The lid over a drone's batteries and electronics, 40 a year, comes off for service and stands in sun, rain and dust. It fits over side covers whose top edge, the datum, is a 476 mm square with 173 mm corner radii; their sides lean in by 3° and hold M4 inserts, whose seats stand 0.8 mm proud of them, 7 mm below the edge, 50 mm to each side of the middle of each side. Leads rise 88 mm above the edge up to 105 mm from the centre and 50 mm at 205 mm, blade tips pass 294 mm from the centre on the diagonals, 3 mm above the edge, and cooling air has to enter at the rear left, as seen from the front.

This is a large, light shell with no load but air and handling, so I form it from ASA sheet, which stands up to sunlight. Vacuum forming needs one raised tool, and forty a year can pay for that.

The wall is 1.6 mm. The skirt leans in by 3°, like the covers, which also frees it from the tool. It laps 14 mm over them with 0.8 mm of play, so water runs down outside the joint, and eight M4 screws hold it. Its rounded corners reach 267 mm at the height of the blade tips and leave them 27 mm.

Above the skirt a shallow dome clears the leads. Its curvature, and a raised band 130 mm wide and 3 mm high across the top, stiffen the thin sheet.

Twenty holes of 14 mm round the rear left side and corner let in air through about 31 cm². They are drilled after trimming, as the mould cannot form them. Driving rain can enter there, and that has to be tested.

The model, in CadQuery:

```python
"""Cowl. The covers' top edge lies at z = 710, and the front faces -y."""

import math
import cadquery as cq

CLEAR = {3: 3.4, 4: 4.5, 5: 5.5, 6: 6.6}
PLAN_FLAT = 65  # the body's plan is a square with round corners, whose centres lie at this x and y
SHELL_HALF = 240
SHELL_DRAFT = 3
SHELL_KNEE = 668
COWL_WALL, COWL_Z, COWL_LEDGE, COWL_TOP, COWL_PLAY, COWL_EDGE = 1.6, 696, 735, 812, 0.8, 6
DOME_R, CROWN_R, KNUCKLE_R = 229, 560, 52
SPINE_W, SPINE_H, SPINE_DRAFT = 130, 3, 10
COWL_SCREW_Z, COWL_SCREWS = 703, (-50, 50)
INLET_D, INLET_Z, INLET_PITCH, INLETS = 14, 720, 20, 13  # fresh air for packs and avionics, at the rear left
X = cq.Vector(1, 0, 0)


def sin(degrees):
    return math.sin(math.radians(degrees))


def cos(degrees):
    return math.cos(math.radians(degrees))


def tan(degrees):
    return math.tan(math.radians(degrees))


def facing(point, way):
    """A place at point whose z points along way."""
    return cq.Plane(origin=point, normal=way).location


def plan(half):
    """The body's outline."""
    return cq.Sketch().rect(2 * half, 2 * half).vertices().fillet(half - PLAN_FLAT)


def drill(body, places, d, depth):
    """Holes from each place, down its z."""
    hole = cq.Workplane("XY").circle(d / 2).extrude(-depth).val()
    return body.cut(cq.Workplane("XY").newObject([hole.moved(place) for place in places]))


def band_half(z):
    return SHELL_HALF - (z - SHELL_KNEE) * tan(SHELL_DRAFT)


def cowl_seat(y, out=0):
    """The place of a cowl screw on the side that faces +x."""
    way = cq.Vector(cos(SHELL_DRAFT), 0, sin(SHELL_DRAFT))
    return facing(cq.Vector(band_half(COWL_SCREW_Z) + COWL_PLAY, y, COWL_SCREW_Z) + way * out, way)


def dome(out):
    """A shallow crown that runs into a tight knuckle, grown by out."""
    lean = math.degrees(math.asin((DOME_R - KNUCKLE_R) / (CROWN_R - KNUCKLE_R)))
    centre = COWL_TOP - CROWN_R
    knee = (DOME_R - KNUCKLE_R, centre + (CROWN_R - KNUCKLE_R) * cos(lean))
    crown = [((CROWN_R + out) * sin(a), centre + (CROWN_R + out) * cos(a)) for a in (0, lean / 2, lean)]
    edge = [(knee[0] + (KNUCKLE_R + out) * sin(a), knee[1] + (KNUCKLE_R + out) * cos(a)) for a in (lean, 60, 90 - SHELL_DRAFT)]
    return (
        cq.Workplane("XZ")
        .moveTo(*crown[0])
        .threePointArc(crown[1], crown[2])
        .threePointArc(edge[1], edge[2])
        .lineTo(0, edge[-1][1])
        .close()
        .revolve(360, (0, 0, 0), (0, 1, 0))
    )


def cowl_body(inset, bottom):
    """The cowl's outside (inset 0) or its inside, down to bottom."""
    top, half = COWL_TOP + 2 * SPINE_H, SPINE_W / 2 - inset
    foot = half + (top - bottom) * tan(SPINE_DRAFT)
    wedge = (
        cq.Workplane("XZ")
        .polyline([(-foot, bottom), (foot, bottom), (half, top), (-half, top)])
        .close()
        .extrude(SHELL_HALF, both=True)
    )
    spine = (
        dome(SPINE_H - inset)
        .intersect(wedge)
        .edges()
        .filter(lambda e: e.geomType() != "LINE" and abs(e.Center().x) > half - 1)
        .fillet(SPINE_H - inset)
    )
    return (
        cq.Workplane("XY", origin=(0, 0, bottom))
        .placeSketch(plan(band_half(bottom) + COWL_PLAY + COWL_WALL - inset))
        .extrude(COWL_LEDGE - inset - bottom, taper=SHELL_DRAFT)
        .faces(">Z")
        .edges()
        .fillet(COWL_EDGE - inset)
        .union(dome(-inset))
        .union(spine)
    )


COWL_SEATS = [cq.Location((0, 0, 0), (0, 0, 1), a) * cowl_seat(y) for a in (0, 180, -90, 90) for y in COWL_SCREWS]
INLET_R = band_half(INLET_Z) + COWL_PLAY + COWL_WALL - PLAN_FLAT  # of the cowl's corner
INLET_SEATS = [facing(cq.Vector(-PLAN_FLAT, y, INLET_Z) + way * INLET_R, way) for y, way in
               [(INLET_PITCH * k, -X) for k in range(-3, 4)] + [(PLAN_FLAT, cq.Vector(-cos(a), sin(a), 0)) for k in range(INLETS) for a in [90 * (k + 0.75) / (INLETS + 0.5)]]]

cowl = cowl_body(0, COWL_Z).cut(cowl_body(COWL_WALL, COWL_Z - 1))
cowl = drill(cowl, [seat * cq.Location((0, 0, 2 * COWL_WALL)) for seat in COWL_SEATS], CLEAR[4], 3 * COWL_WALL)
cowl = drill(cowl, [seat * cq.Location((0, 0, COWL_WALL)) for seat in INLET_SEATS], INLET_D, 3 * COWL_WALL)

result = cowl
```
